This part closes the top of a gas range's smallest burner and spreads its flame outward. It lies loose on the burner head, whose flat crown is 42 mm across; three lugs beside the crown end on a 50 mm circle, 0.5 mm below it, and are there to centre the part. Eighteen ports, open at the crown and 4.5 mm deep, let the gas out all round. A spark electrode stands 29.5 mm from the centre with its top 5.2 mm below the crown, and needs 3 mm of free gap. The part reaches 400 °C, meets boiling spills, and is lifted off and washed by hand. One per range: 100,000 a year.

At 400 °C, with salt water on it, the surface has to be enamel, so the cap is low-carbon steel, 1.5 mm thick, drawn in one axis without undercuts. Its edges are tumbled first, because enamel chips off sharp ones.

The cap is 55 mm across, so its rim overhangs the lugs. A short lip goes down round them and centres it with about 0.6 mm of play all round, loose enough to drop on without looking.

The lip's depth is a compromise. At 2 mm it reaches 1.5 mm below the lugs' tops, which is enough to hold the cap in place. It leaves 2.5 mm of the ports' depth open to the side for the flames, and 3.2 mm above the electrode. A lip of 2.5 mm would leave only 2.7 mm there. The upper edge is rounded to 3 mm, and the lip leans 5 degrees so that it leaves the die.

The model, in OpenSCAD:

```openscad
// Small cap.

$fn = 192;

D = 55;
CAP_T = 1.5;
CAP_H = 3.5;

DRAFT = 5;
FILLET = 2 * CAP_T;
ARC_STEPS = 24;
eps = 0.01;

// The cap's full form, its skin moved inwards by inset and its wall run on below the rim by extra.
module cap_form(d, inset = 0, extra = 0) {
    r = d / 2;
    rim_z = CAP_T - CAP_H;
    fillet_z = CAP_T - FILLET;
    fillet_x = r - (fillet_z - rim_z) * tan(DRAFT) - FILLET / cos(DRAFT);
    fillet_r = FILLET - inset;

    rotate_extrude()
        polygon(concat(
            [
                [0, rim_z - extra],
                [r - inset / cos(DRAFT) + extra * tan(DRAFT), rim_z - extra]
            ],
            [
                for (i = [0 : ARC_STEPS])
                    let (a = DRAFT + (90 - DRAFT) * i / ARC_STEPS)
                    [fillet_x + fillet_r * cos(a), fillet_z + fillet_r * sin(a)]
            ],
            [[0, CAP_T - inset]]
        ));
}

// Its underside, z = 0, lies on the head's crown; a short lip goes over the head's lugs, and the flames pass under it.
module make_cap(d) {
    difference() {
        cap_form(d);
        cap_form(d, inset = CAP_T, extra = eps);
    }
}

make_cap(D);
```
